Design the rear left leg of a 150 kg drone's landing frame. It lies in one plane that leans 14 degrees inward; take x forward and h up in that plane, in mm. At the top a clamp with a 32 mm bore grips it at h = 682, from x = -38 to 57. At h = 0, 26 mm above the ground, a foot holds it from x = -387 to -359, with its toe at -457. At h = 100 it ends at x = -50 and takes a 28.6 mm splice tube inside, with an upright M6 bolt at x = -71. A level cross tube joins it at (-326, 298), by M6 bolts there and 38 mm further down the leg, and a battery rail bolts on square to the plane at (-290, 352). The foot carries 370 N standing, and touchdown is at 0.5 m/s at most. 300 a year.

One bent tube can reach the clamp, the foot and the splice without a weld, so the leg is a single length of 32 × 1.5 mm 6061. Its 29 mm bore accepts the splice.

All four bends lie in the leg's plane and share a 72 mm radius, the tightest this tube bears when soft. It is bent on a mandrel in that state, then solution treated, quenched and aged to T6.

For strength I ignore any help from the splice. 370 N at the toe, 420 mm from the clamp, gives 155 N m. Over a section modulus of 1,047 mm³ that is 148 MPa, against a yield near 240. Touchdown asks more. With E = 69,000 MPa and I = 16,750 mm⁴ the leg alone has a stiffness of 29.4 N/mm at the toe. A quarter of the drone, 37.5 kg at 0.5 m/s, then stops with 0.5 × √(29,400 × 37.5) = 525 N while the rotors still carry the weight. That is 211 MPa, which holds. If the rotors are cut before the feet are down, it is about 1,010 N and 406 MPa, and the leg would stay bent. The margin suits gentle landings only: level, and with the thrust kept on until all four feet stand.

The three cross bolts get 9.1 mm holes, so that sleeves can take their squeeze off the thin wall. The splice bolt's hole is 6.4 mm, because the inner tube backs the wall there. Holes are drilled in a jig after bending, and the leg is anodised.

CAD program (build123d, mm):

```python
"""Rear left leg. The origin is on the ground under the aircraft's middle, x forward, y left, z up; the brief's h = 0 lies at y = 378, z = 26."""

import math
from collections import namedtuple
from build123d import *

Y = Vector(0, 1, 0)
Z = Vector(0, 0, 1)
G1 = 33.25  # ISO 228 G1 pipe thread; this leg has none
PITCH = {3: 0.5, 4: 0.7, 5: 0.8, 6: 1.0, 8: 1.25, 10: 1.5, G1: 2.309}
CORE = {**{d: d - pitch for d, pitch in PITCH.items()}, G1: 30.5}  # tap drills
Bore = namedtuple("Bore", "at along d depth kind")


def bores(points, along, d, depth, kind="drill"):
    return [Bore(Vector(p), Vector(along).normalized(), d, depth, kind) for p in points]


def rod(at, along, d, length):
    return Solid.make_cylinder(d / 2, length, Plane(Vector(at), z_dir=Vector(along)))


def drilled(table):
    """The room that a table of holes takes; a blind thread has three pitches of core hole under it."""
    rooms = []
    for h in table:
        room = rod(h.at - h.along * 0.3, h.along, h.d, h.depth + (0.3 if "blind" in h.kind else 0.6))
        rooms.append(room.fuse(rod(h.at, h.along, CORE[h.d], h.depth + 3 * PITCH[h.d])) if h.kind == "blind tap" else room)
    return rooms


LEAN, FOOT_Y, FOOT_Z = 14, 378, 26
LEG_D, LEG_WALL, LEG_CHAMFER, RISE, LEG_TOP = 32, 1.5, 0.5, 100, 682
LEG_BEND = 72  # the tightest that the soft tube bears
LEG_PATH = {"front": [(50, RISE), (120, RISE), (193, 0), (376, 0), (207, LEG_TOP), (59, LEG_TOP)],
            "rear": [(-50, RISE), (-182, RISE), (-258, 0), (-520, 0), (-76, LEG_TOP), (57, LEG_TOP)]}
CROSS_Z = {"front": 402, "rear": 315}
GUSSET_SPAN = {"front": 38, "rear": -38}
GUSSET_TUBE = (35, 59)
RAIL_BOLT_Z = 368
SKID_BOLT = 70
CRUSH_HOLE = 9.1


def in_leg_plane(x, height, side=1):
    return Vector(x, side * FOOT_Y, FOOT_Z) + Z.rotate(Axis.X, side * LEAN) * height


def leg_normal(side):
    return (Y * side).rotate(Axis.X, side * LEAN)


def on_leg(end, z, side=1):
    """The point of a leg's long straight at that height, and the way up along it."""
    low, high = (in_leg_plane(*p, side) for p in LEG_PATH[end][3:5])
    return low + (high - low) * ((z - low.Z) / (high.Z - low.Z)), (high - low).normalized()


def gusset_plane(end, side):
    """Where a cross tube meets a leg: x runs inward along the tube, y up, z along the bolts."""
    at, up = on_leg(end, CROSS_Z[end], side)
    return Plane(at, x_dir=-Y * side, z_dir=(-Y * side).cross(up))


def gusset_points(end):
    up = on_leg(end, 0)[1]
    return [(0, 0), (-up.Y * GUSSET_SPAN[end], math.hypot(up.X, up.Z) * GUSSET_SPAN[end]), *((x, 0) for x in GUSSET_TUBE)]


CARRIER_X = (on_leg("front", RAIL_BOLT_Z)[0].X + on_leg("rear", RAIL_BOLT_Z)[0].X) / 2


def leg_holes(end, side):
    joint, r = gusset_plane(end, side), LEG_D / 2
    skid_x = CARRIER_X + (SKID_BOLT if end == "front" else -SKID_BOLT)
    return bores([joint.from_local_coords((*p, r)) for p in gusset_points(end)[:2]], -joint.z_dir, CRUSH_HOLE, LEG_D) \
        + bores([on_leg(end, RAIL_BOLT_Z, side)[0] + leg_normal(side) * r], -leg_normal(side), CRUSH_HOLE, LEG_D) \
        + bores([in_leg_plane(skid_x, RISE, side) + Z * r], -Z, 6.4, LEG_D)


end = "rear"
side = 1

with BuildPart() as part:
    with BuildLine() as path:
        FilletPolyline(*(in_leg_plane(*p, side) for p in LEG_PATH[end]), radius=LEG_BEND)
    for run in path.edges():
        with BuildSketch(Plane(run @ 0, x_dir=leg_normal(side), z_dir=run % 0)):
            Circle(LEG_D / 2)
            Circle(LEG_D / 2 - LEG_WALL, mode=Mode.SUBTRACT)
        if run.geom_type == GeomType.LINE:
            extrude(amount=run.length)
        else:
            revolve(axis=Axis(run.arc_center, (run % 0).cross(run % 1)), revolution_arc=math.degrees(run.length / LEG_BEND))
    ends = [path.wire() @ 0, path.wire() @ 1]
    chamfer([rim for rim in part.edges().filter_by(GeomType.CIRCLE) if abs(rim.radius - LEG_D / 2) < 0.01 and rim.arc_center in ends], LEG_CHAMFER)
    add(drilled(leg_holes(end, side)), mode=Mode.SUBTRACT)

result = part.part
```
